Design the roller that carries a tracked mower on the inside of its rubber track. The track has two guide walls, each from 14 to 30 mm off its middle and 20 mm high; the roller must straddle them and bear on the rubber outside. A fixed guide plate between the walls is slotted 64 mm wide round each axle.

The roller turns on two sealed ball bearings, 47 mm outside, 20 mm bore and 14 mm wide. A spacer tube of 27 mm outside and 82 mm length keeps their inner rings apart. A shield of 8 mm fits between each bearing and the beam's walls, which are 126 mm apart. The beam's roof is 61 mm above the axle, and axles are 150 mm apart.

On a stone one roller carries 5.4 kN, perhaps on one side only. It runs in grit and water. We use 2,800 a year.

The guide walls split the roller into two treads with a groove between. The groove is 66 mm wide, which leaves 3 mm beside each wall, and 22 mm deep, which leaves 2 mm over their tops. A waist of 56 mm clears the guide plate's slot by 4 mm. Waist and groove together make the treads 100 mm in diameter.

The overall width is 110 mm: the spacer plus two bearings. Each bearing seat then lies under its tread, so a load on one side goes straight into the bearing and hardly bends the waist. The seats are 46.98 mm for a light press fit. Behind them a 40 mm bore clears the spacer and gives each outer ring a shoulder.

I turn it from a C45 billet in two chuckings. Over half the billet becomes chips, but it needs no pattern or core, and the treads are solid steel against grit.

CAD program (build123d, mm):

```python
"""Track roller."""

import math
from build123d import *

Z = Vector(0, 0, 1)
PRESS = 0.02  # interference of the pressed bearings


def both_ends(half):
    """The whole of a run of points that is symmetric in its second number."""
    return list(half) + [(p[0], -p[1], *p[2:]) for p in half[::-1]]


def eased(corners, radii, closed=True):
    """A wire of straights with an arc of the given radius at each corner."""
    stops, edges = [], []
    for a, b, c, r in zip(corners[-1:] + corners, corners, corners[1:] + corners[:1], radii):
        back, on = (a - b).normalized(), (c - b).normalized()
        half = math.radians(back.get_angle(on)) / 2
        reach = r / math.tan(half) if r else 0
        stops.append((b + back * reach, b + on * reach))
        if r:
            edges.append(Edge.make_three_point_arc(stops[-1][0], b + (back + on).normalized() * (r / math.sin(half) - r), stops[-1][1]))
    edges += [Edge.make_line(p[1], q[0]) for p, q in zip(stops, stops[1:] + stops[:closed]) if (p[1] - q[0]).length > 1e-6]
    return Wire(edges)


def outline(points, radius=0):
    """A face from corners (u, v) or (u, v, radius)."""
    face = Face(eased([Vector(p[:2]) for p in points], [p[2] if len(p) > 2 else radius for p in points]))
    return face if face.normal_at().Z > 0 else -face


def turned(profile, at=(0, 0, 0), way=Z):
    """Revolves corners (diameter, length) about an axis."""
    half = Plane(at, z_dir=way) * (Plane.XZ * outline([(d / 2, *rest) for d, *rest in profile]))
    revolve(half, Axis(at, way))


def round_piece(profile):
    with BuildPart() as piece:
        turned(profile)
    return piece.part


ROLLER_D = 100
ROLLER_WAIST = 56
WHEEL_WIDE = 110
WHEEL_GROOVE = 66
BEARING_D = 47
BEARING_WIDE = 14
IDLER_BEARING_D = 72
IDLER_BEARING_WIDE = 19
ROLLER_SEAT, IDLER_SEAT = ([(d - PRESS + 2, 0), (d - PRESS, -1), (d - PRESS, -wide), *((bore, -wide - z) for bore, z in steps)]  # N7, and the bore behind it
                           for d, wide, steps in ((BEARING_D, BEARING_WIDE, [(40, 0)]), (IDLER_BEARING_D, IDLER_BEARING_WIDE, [(63, 0), (63, 2), (44, 2)])))


def wheel_groove(diameter, waist, draft, blend):
    return [(waist, WHEEL_GROOVE / 2 - (diameter - waist) / 2 * math.tan(math.radians(draft)), blend), (diameter, WHEEL_GROOVE / 2)]


diameter = ROLLER_D
waist = ROLLER_WAIST
seat = ROLLER_SEAT
draft = 0
blend = 0

end = WHEEL_WIDE / 2

result = round_piece(both_ends([*wheel_groove(diameter, waist, draft, blend), (diameter, end - 2), (diameter - 4, end), *((d, end + z) for d, z in seat)]))
```
